This piece passes the load of one cart wheel into its girder. All sizes are from the axle's centre.

Two bearing boxes sit 150 mm either side of the wheel's middle. Their pads, 90 mm wide, bear on a level face 173 mm above the axle, from 60 mm inboard to 220 outboard, and on an upright face 173 mm inboard, from 60 mm above to 200 below. Each box has an M24 stud upward, 185 mm outboard, and another pointing inboard, 170 mm below. The wheel comes in from below with its studs fitted; allow 2 mm each way for lining up.

The wheel sweeps 270 mm radius and is 120 mm wide. Two 12 mm girder webs stand over the boxes, each with a window for the upper nut, 96 mm long and 70 high, centred on the stud. The level part must reach the end plate, 656 mm outboard. Nothing may hang more than 210 mm below the axle. Each box brings up to 52 kN. 160 a year.

Both bearing faces belong to one bent plate, so no weld lies in the corner between them. It is 15 mm S235, 400 mm wide, laser-cut and folded over a 75 mm inner radius. The bend begins 98 mm from the axle's centre lines, while the pads stop at 60, so they lie on flat plate.

A 150 mm opening lets the wheel up through the seat with 15 mm on each side. It splits the upright leg into two prongs and runs 240 mm outboard of the axle. The wheel reaches 207 mm there, which leaves 33.

The upper studs pass through 28 mm holes, which give M24 studs 2 mm each way. The inboard studs could not enter closed holes from below, so the prongs have 28 mm notches, open at the bottom.

The upright leg ends 200 mm below the axle, 10 mm inside the limit. The webs stand directly over the boxes, so at the axle the plate passes their load straight on. It bridges only the web's window at each upper nut, from 137 to 233 mm outboard. With 52 kN spread evenly over the 280 mm pad, that span carries 186 N/mm, and 186 × 96² / 8 gives 214 N m. Beside the stud hole the prong is 125 − 28 = 97 mm wide, so its section modulus is 97 × 15² / 6 = 3640 mm³ and the stress 59 MPa, against a yield of 235, with no help counted from the pad.

The model, in OpenSCAD:

```openscad
// Wheel seat. The bent plate in the girder's step, drawn upside down; the wheel runs in its fork.
//
// x runs outboard from the upright leg's inboard face, z down from the level part's top face; the axle is at x = 188, z = 188.

$fn = 192;

RAIL_Z = 20;  // height of the wheel flanges
DECK_L = 4000;
WHEELBASE = 2600;
HEAVY_T = 15;  // deck, flanges, seats and slopes
PLATE_T = 12;  // webs and ribs
AXLE_X = WHEELBASE / 2;
WHEEL_D = 500;
AXLE_Z = RAIL_Z + WHEEL_D / 2;
BOX_R = 155;
BOX_Y = 150;  // from the wheel's middle to that of each box
STUD_HOLE = 28;  // ISO 273 coarse, as the pads are set to the wheels before they are welded
TOP_STUD = 185;  // outboard of the axle
SIDE_STUD = 170;  // below it
FLANGE_W = 400;
PAD_T = 18;
LOWEST = RAIL_Z + 50;  // ground clearance
SEAT_X = AXLE_X - BOX_R - PAD_T;  // the seat's faces toward the wheel
SEAT_Z = AXLE_Z + BOX_R + PAD_T;
STEP_X = SEAT_X - HEAVY_T;  // and toward the webs
STEP_Z = SEAT_Z + HEAVY_T;
SEAT_BEND = 75;
WHEEL_SLOT = 150;
WHEEL_SLOT_OUT = 240;
WHEEL_SLOT_R = 15;
BAND_INSET = 6;
BAND_CORNER = 26;
BAND_X = DECK_L / 2 - BAND_INSET;
END_OUT = BAND_X - BAND_CORNER;
END_IN = END_OUT - PLATE_T;

axle = AXLE_X - STEP_X;
leg = STEP_Z - LOWEST;
eps = 0.1;

// A rectangle from the origin, rounded at the origin's corner only.
module bend_corner(size, radius) {
    hull() {
        translate([radius, radius]) circle(radius);
        polygon([[0, size.y], [size.x, 0], size]);
    }
}

// Section of a plate folded up at the origin; radius is the inner one.
module folded(size, t, radius) {
    difference() {
        bend_corner(size, radius + t);
        translate([t, t]) bend_corner(size, radius);
    }
}

module rounded_rectangle(size, radius) {
    offset(r = radius)
        square([size.x - 2 * radius, size.y - 2 * radius], center = true);
}

difference() {
    rotate([90, 0, 0])
        linear_extrude(FLANGE_W, center = true)
            folded([END_IN - STEP_X, leg], HEAVY_T, SEAT_BEND);

    translate([0, 0, -eps])
        linear_extrude(leg + 2 * eps) {
            rounded_rectangle([2 * (axle + WHEEL_SLOT_OUT), WHEEL_SLOT], WHEEL_SLOT_R);
            for (y = [-BOX_Y, BOX_Y])
                translate([axle + TOP_STUD, y]) circle(d = STUD_HOLE);
        }

    // the side studs come up into open notches
    translate([-eps, 0, 0])
        rotate([90, 0, 90])
            linear_extrude(HEAVY_T + 2 * eps)
                for (y = [-BOX_Y, BOX_Y])
                    hull()
                        for (side = [-1, 1])
                            translate([y, leg + side * (AXLE_Z - SIDE_STUD - LOWEST)])
                                circle(d = STUD_HOLE);
}
```
